A truck's 890 kg battery, 530 mm wide, is pushed endways into its bay from a roller table and may arrive 20 mm out of line; this part steers one of its lower edges on to its rail. Take as datum the steel floor under the battery's outer end when it is home: the floor runs on 145 mm outward to the bay's mouth, the battery's underside is 20 mm up, and the bay's wall stands at least 35 mm from the battery's side. The rail's own side lip begins at the datum, 1 mm clear of the battery, and runs inward. Each truck has two such edges to guide, which makes 300 parts a year.

This is a wedge that takes knocks from a heavy steel tray, so I make it solid, of mild steel S235, and weld it to the floor.

Its plan is cut from 40 mm plate. The plate's thickness becomes the height, and 20 mm of it stands above the battery's underside, enough to catch the tray's side.

The working face starts level with the rail's lip, 1 mm off the battery, and flares by 20 mm over 144 mm. That is 8°, shallow enough for the tray to slide along. The back is straight, 30 mm from the battery's side, which keeps it inside the bay's wall. The wedge is 29 mm thick at the rail and 9 mm at the mouth, where a 6 mm radius takes off the corner that the tray meets first.

Turned over, the same piece guides the opposite edge.

The part in CadQuery (millimetres):

```python
"""Battery guide. Flares the lip of a rail; y = 0 is the battery's side."""

import cadquery as cq

WEIGHT_HALF = 690
BATTERY_END_X = 545
RAIL_T = 20
LEAD_IN = WEIGHT_HALF - BATTERY_END_X
FLARE = 20


result = (
    cq.Workplane("XY")
    .polyline([(1, 1), (LEAD_IN, 1 + FLARE), (LEAD_IN, FLARE + 10), (1, FLARE + 10)])
    .close()
    .extrude(2 * RAIL_T)
    .edges(cq.selectors.NearestToPointSelector((LEAD_IN, 1 + FLARE, RAIL_T)))
    .fillet(6)
)
```
